Design one of two covers that keep fingers out of a mixer's gear mesh. Origin: where tilt axis and drum axis cross; x along the tilt axis, z toward the drum's mouth.

The pinion is 61 mm across, at x = 325 to 341. It meets a ring gear of 348 mm radius whose teeth start at z = 21. Below that the drum's radius is 317.5 mm. All of this turns.

Your cover mounts on the cradle tube (x = 355 to 395, y = ±30, running down from z = 8), which leaves through its underside. A 45 mm pivot with a 4.5 mm weld bead leaves the tube at x = 395. Two M6 threads are at y = 15, z = −38 and −58, with steel bushes 10 mm across and 4 mm long.

Cover the side from y = 0 to at least 100; another cover meets yours at y = 0. Stay inside x = 415. A 12 mm finger must not reach the mesh. Outdoors; 4,000 a year.

This is a curved shell that a press brake cannot fold, so I mould it in polypropylene, which stands cement water and knocks. The wall is 4 mm, the same as the bushes, so the screws clamp steel and do not crush plastic.

The side toward the drum is open. Its edges stay 6 mm from drum and teeth, too narrow for the finger. The far end closes about 115 mm from the seam. Below, the floor continues between tube and drum, because an opening for the whole tube and the space behind it would lead straight to the pinion.

A raised hood makes room for the cradle tube and lies flat on its outer face. It has half of a 54 mm opening for pivot and weld. The seam face stops 0.2 mm short of y = 0 on the drum's side and carries a rib. The walls draft along x, so the shell leaves its mould in that direction. The holes are straight, which does no harm at 4 mm deep. The seam face is up to 45 mm deep and would scuff if it were straight too, so it has 0.5° of draft, which draws it back by a further 0.7 mm at the hood's outer face.

CAD program (CadQuery, mm):

```python
"""Short guard."""

from math import radians, tan
import cadquery as cq

DRUM_R = 316
DRUM_T = 1.5
FLANGE_R = 346
RING_TEETH = 130
PINION_TEETH = 10
RING_OUT = 348
MODULE = 2 * FLANGE_R / RING_TEETH  # cast bevel teeth, at their outer end
PITCH_R = MODULE * PINION_TEETH / 2
ADDENDUM = 0.8 * MODULE
CRADLE_X = 375
CRADLE_W = 60
CRADLE_D = 40
SHOULDER_D = 45
DRAFT = 1.5
GUARD_R = 375
GUARD_TOP = 24
GUARD_GAP = 0.2
SHORT_GUARD = 116
SEAM_RIB = 5
SEAM_DRAFT = 0.5  # the seam face is too deep to leave the mould straight
GUARD_T, GUARD_EDGE, SPACER_D, BEAD = 4, -71, 10, 4.5  # the last is room for the pivot's weld
HOOD_R, HOOD_X = 36, CRADLE_X + CRADLE_D / 2 + GUARD_T
GUARD_PLAY = 6  # to the turning drum
GATE_FLAT = 1  # under the floor, where the mould's gate is trimmed off
GUARD_SCREWS = [(y, z) for y in (-15, 15) for z in (-38, -58)]


def rounded(corners):
    """A wire through corners (x, y) or (x, y, radius)."""
    wire = cq.Wire.makePolygon([cq.Vector(c[0], c[1], 0) for c in corners], close=True)
    for x, y, *radius in corners:
        if radius:
            corner = min(wire.Vertices(), key=lambda v: (v.Center() - cq.Vector(x, y, 0)).Length)
            wire = wire.fillet2D(radius[0], [corner])
    return wire


def grown(wire, by):
    return wire.offset2D(by, "intersection")[0] if by else wire


def revolved(wire):
    """A wire in (r, z), turned about z."""
    plane = cq.Workplane("XZ")
    section = plane.newObject([wire.moved(plane.plane.location)]).toPending()
    return section.revolve(360, (0, 0, 0), (0, 1, 0))


def prism(wire, x, length, taper):
    """A drafted prism along x, from a wire in (y, z)."""
    far = grown(wire, -abs(length) * tan(radians(taper)))
    sections = [
        wire.moved(cq.Plane.named("YZ", (x, 0, 0)).location),
        far.moved(cq.Plane.named("YZ", (x + length, 0, 0)).location),
    ]
    return cq.Workplane(obj=cq.Solid.makeLoft(sections))


def guard_band(inset):
    return revolved(grown(rounded([(200, -130), (GUARD_R + 4, -130), (GUARD_R, GUARD_TOP - 11, 8), (320, GUARD_TOP + 13), (200, GUARD_TOP + 13)]), -inset))


def guard_body(end, inset):
    side = end + (280 - end) / 20
    outline = rounded([(-60, 70), (-60, -104), (side, -104 + end / 4.5, 10), (side, 70)])
    panel = rounded([(48, -120), (end - 26, -120), (end - 26, -16), (48, -12)])
    hood_r = HOOD_R - inset
    hood = cq.Workplane("XY").center(0, -60).slot2D(120 + 2 * hood_r, 2 * hood_r, 90).val()
    band = guard_band(inset)
    recess = prism(grown(panel, inset), 290, 100, -2).cut(band.translate((-4, 0, 0)))
    return (
        band.cut(recess)
        .union(prism(hood, HOOD_X - inset, -70, -1))
        .intersect(prism(grown(outline, -inset), 220, 200, 4))
    )


def guard_clearance():
    """What the drum and its ring gear sweep."""
    bowl, gear, teeth = DRUM_R + DRUM_T + GUARD_PLAY, RING_OUT + GUARD_PLAY, PITCH_R - ADDENDUM - GUARD_PLAY
    return revolved(rounded([(0, -200), (bowl, -200), (bowl, teeth - 1.5), (gear, teeth - 0.5), (gear, 200), (0, 200)]))


def guard_exit():
    """The way out for the cradle's tube; the floor runs on between the tube and the bowl"""
    half = CRADLE_W / 2 + 0.7
    opening = rounded([(-half, -150), (half, -150), (half, GUARD_EDGE), (-half, GUARD_EDGE)])
    return prism(opening, CRADLE_X - CRADLE_D / 2 - 1, 100, -0.6)


end = SHORT_GUARD

# a rib along the seam
rib = rounded([
    (-GUARD_T, HOOD_R - SEAM_RIB, 1.5),
    (GUARD_T, HOOD_R - SEAM_RIB, 1.5),
    (GUARD_T, HOOD_R + SEAM_RIB, 1.5),
    (-GUARD_T, HOOD_R + SEAM_RIB, 1.5),
])

holes = (
    cq.Workplane("YZ", origin=(HOOD_X, 0, 0))
    .circle(SHOULDER_D / 2 + BEAD)
    .pushPoints(GUARD_SCREWS)
    .circle(SPACER_D / 2 + 0.2)
    .extrude(-GUARD_T)
)

shell = (
    guard_body(end, 0)
    .union(prism(rib, HOOD_X, -70, -0.6))
    .cut(guard_body(end, GUARD_T))
    .cut(guard_clearance())
    .cut(guard_exit())
    .cut(holes)
)

# this side of the seam, whose face draws back from the drum's side to the hood's outer face
seam = cq.Plane(
    origin=(DRUM_R + DRUM_T + GUARD_PLAY, GUARD_GAP, 0),
    xDir=(0, 0, 1),
    normal=(-tan(radians(SEAM_DRAFT)), 1, 0),
)
shell = shell.intersect(cq.Workplane(seam).rect(1000, 1000).extrude(500))

# the flat under the floor
lowest = shell.vertices("<Z").val().Center()
floor = cq.Plane(
    origin=lowest + cq.Vector(0, 0, GATE_FLAT),
    xDir=(0, 1, 0),
    normal=(-tan(radians(DRAFT)), 0, 1),
)
result = shell.intersect(cq.Workplane(floor).rect(1000, 1000).extrude(500))
```
